The lower leg of our walking robot is a hollow blade: two 12 mm side plates, 62 mm apart. Please design what closes its front.

Datum is the knee pin, x forward, z up. The plates' front edges pass through (43, −1115), (103, −412), (145, −282), (121, −106), (90, −22) and (146, 128). Inside, a boss 86 mm across sits on the knee pin, and two bolt sleeves 34 mm across sit at (8, −1055) and (8, −1115). A cylinder's eye of 30 mm radius turns about (120, 210), so leave the top open there.

A jammed foot pushes sideways with 9.2 kN at the bottom. The front and the back closure share that shear between the plates. The leg wades through rubble. Six are needed.

Shear is light here: half of 9.2 kN over 62 × 6 mm is 12 MPa. So 6 mm S355 is ample, and what matters is following the edge in one piece.

I laser-cut a strip 62 mm wide and about 1.2 m long and bend it five times, each by less than 28°, with 15 mm inside radii. It runs 6 to 10 mm inside the plates' front edges, which leaves a ledge for the welds and lets the thicker plates meet the rubble first.

In the hollow in front of the knee, its inner face is 78 mm from the pin, well clear of the boss's 43 mm radius. At the bottom it ends at z = −1085, level with the gap between the two bolt sleeves. At the top it ends near z = 120, about 90 mm from the eye's pin, so the eye can turn.

CAD program (OpenSCAD, mm):

```openscad
// Front strip, drawn lying on its side: the origin is on the knee pin's axis, x is forward, y is the brief's z, and z runs across the leg from the left plate to the right one.

$fn = 96;

EYE_GAP = 62;
STRIP_T = 6;
STRIP_R = 15;
FRONT_STRIP = [[34, -1085], [94, -395], [134, -283], [110, -100], [81, -45], [81, 5], [134, 120]];

// The point so far along a heading, and so far to the left of it.
function toward(point, angle, length, left = 0) =
    point + length * [cos(angle), sin(angle)] + left * [-sin(angle), cos(angle)];

function heading(a, b) = atan2(b[1] - a[1], b[0] - a[0]);

// How far a line of points turns to the left at its inner point k.
function turn_at(line, k) =
    (heading(line[k], line[k + 1]) - heading(line[k - 1], line[k]) + 540) % 360 - 180;

// One side of the sheet, so far to the left of its middle, from the first end to the last.
function side(line, left, middle) =
    let (n = len(line) - 1)
    [
        toward(line[0], heading(line[0], line[1]), 0, left),
        for (k = [1 : n - 1])
            let (
                came = heading(line[k - 1], line[k]),
                turn = turn_at(line, k),
                to_centre = turn > 0 ? middle : -middle,
                centre = toward(line[k], came, -middle * tan(abs(turn) / 2), to_centre),
                steps = ceil(abs(turn) * $fn / 360)
            )
            for (i = [0 : steps])
                toward(centre, came + turn * i / steps, 0, left - to_centre),
        toward(line[n], heading(line[n - 1], line[n]), 0, left)
    ];

// The edge of a sheet whose middle follows the line, with this radius inside its bends.
module bent(line, thickness, radius) {
    middle = radius + thickness / 2;
    right = side(line, -thickness / 2, middle);
    left = side(line, thickness / 2, middle);
    polygon(concat(right, [for (i = [len(left) - 1 : -1 : 0]) left[i]]));
}

linear_extrude(height = EYE_GAP)
    bent(FRONT_STRIP, STRIP_T, STRIP_R);
```
